- Lets leftover pellets run out of an extruder's feed block into a bucket, through a valve at its lower end.
- Datum: centre of the block's drain mouth, which faces outward and down at 45°.
- Block: seat 40.2 across, 11 deep, with a 25 mm passage behind it. M4 screws enter from both sides, 5.5 behind the mouth, and their tips may key the part.
- Valve: bought, for 40 mm tube, pressed on over 12 mm. It must hang plumb and needs 20 mm of straight tube. Its body is 56 across.
- The extruder's heat shield stands upright, 10 mm inward of the datum, and its top edge is 42 mm below the datum; the valve must clear it.
- Load: about 1 kg of pellets and a hand on the valve.
- Dust, frequent wiping. 60 a year.

Pellets need a smooth fall with no pocket, so one bent tube is better than a welded elbow. It is 304 stainless, 40 x 1.5 mm: the size the valve takes, and nothing to rust or flake into the plastic.

The tube starts on the bottom of the 11 mm seat and leaves the block at 45°. After a 17 mm run it bends 45° to plumb on a 60 mm radius, 1.5 times its diameter, over a mandrel so that the bore stays round. A 26 mm straight end takes the valve.

That brings the valve's axis 21.8 mm outward of the mouth. Its 28 mm radius then clears the shield by 3.8 mm. The 37 mm bore is wider than the passage above, so pellets don't jam. Two 4.5 mm side holes take the screws' tips, which stop the pipe from turning or pulling out.

CAD program (build123d, mm):

```python
"""Drain pipe. z is up and -y is outward; the datum, the centre of the drain mouth, lies at (0, -80, -134)."""

from math import cos, radians, sin
from typing import NamedTuple
from build123d import *

DRAIN_AT = (-80, -134)
DRAIN_D = 40
PIPE_WALL = 1.5
PITCH = {2.5: 0.45, 3: 0.5, 4: 0.7, 5: 0.8, 6: 1, 8: 1.25, 10: 1.5, 12: 1.75, 16: 2}
CLEAR = {3: 3.4, 4: 4.5, 5: 5.5, 6: 6.6, 8: 9, 10: 11, 12: 13.5}
UP = (Align.CENTER, Align.CENTER, Align.MIN)


def front(x, y=0, z=0, way=1):
    """A plane across x that looks forward and is drawn on in (y, z); way = -1 looks back, in (y, -z)."""
    return Plane((x, y, z), (0, 1, 0), (way, 0, 0))


def polar(r, angle, centre=(0, 0)):
    return centre[0] + r * cos(radians(angle)), centre[1] + r * sin(radians(angle))


def rod(d, z0, z1, plane=Plane.XY, at=((0, 0),), mode=Mode.ADD):
    """Cylinders between two heights over a plane."""
    with Locations(*(plane.location * Pos(x, y, min(z0, z1)) for x, y in at)):
        Cylinder(d / 2, abs(z1 - z0), align=UP, mode=mode)


def bore(d, z0, z1, plane=Plane.XY, at=((0, 0),)):
    rod(d, z0, z1, plane, at, Mode.SUBTRACT)


class Holes(NamedTuple):
    """Like holes in the face that a plane looks out of. kind: drill, ream, tap (through) or blind (tapped)."""
    plane: Plane
    points: list
    d: float
    depth: float
    kind: str = "drill"
    counterbore: tuple = ()

    @property
    def core(self):
        return round(self.d - PITCH[self.d] + 0.01, 1)

    @property
    def core_depth(self):
        return self.depth + 2 * PITCH[self.d]

    def seats(self, lift=0):
        """Where the screws' heads bear."""
        sunk = self.counterbore[1] if self.counterbore else 0
        return [self.plane.location * Pos(x, y, lift - sunk) for x, y in self.points]

    def threads(self):
        return [{"male": False, "d": self.d, "pitch": PITCH[self.d], "from": list(at.position), "to": list((at * Pos(0, 0, -self.depth)).position)} for at in self.seats()]


def drill(*groups):
    for holes in groups:
        bore(holes.d, 0, -holes.depth, holes.plane, holes.points)
        if holes.kind == "blind":
            bore(holes.core, 0, -holes.core_depth, holes.plane, holes.points)
        if holes.counterbore:
            bore(holes.counterbore[0], 0, -holes.counterbore[1], holes.plane, holes.points)


BLOCK_HALF = 24
DRAIN_PLANE = Plane((0, *DRAIN_AT), (1, 0, 0), (0, -1, -1))
DRAIN_RUN, DRAIN_BEND, DRAIN_DROP, DRAIN_SEAT = 17, 60, 26, 11
DRAIN_THREADS = [Holes(front(way * BLOCK_HALF, *polar(5.5, 45, DRAIN_AT), way), [(0, 0)], 4, 5, "tap") for way in (1, -1)]
DRAIN_HOLES = [Holes(holes.plane.offset(DRAIN_D / 2 - BLOCK_HALF), [(0, 0)], CLEAR[4], 3) for holes in DRAIN_THREADS]  # the screws' tips key the pipe


def drain_path():
    with BuildLine(Plane.YZ) as path:
        run = PolarLine(polar(DRAIN_SEAT, 45, DRAIN_AT), DRAIN_RUN, 225)
        knee = CenterArc(polar(DRAIN_BEND, 315, ((run @ 1).Y, (run @ 1).Z)), DRAIN_BEND, 135, 45)
        Line(knee @ 1, knee @ 1 - Vector(0, 0, DRAIN_DROP))
    return path.wire()


path = drain_path()
with BuildPart() as pipe:
    with BuildSketch(DRAIN_PLANE.offset(-DRAIN_SEAT)):
        Circle(DRAIN_D / 2)
        Circle(DRAIN_D / 2 - PIPE_WALL, mode=Mode.SUBTRACT)
    sweep(path=path)
    drill(*DRAIN_HOLES)

result = pipe.part
```
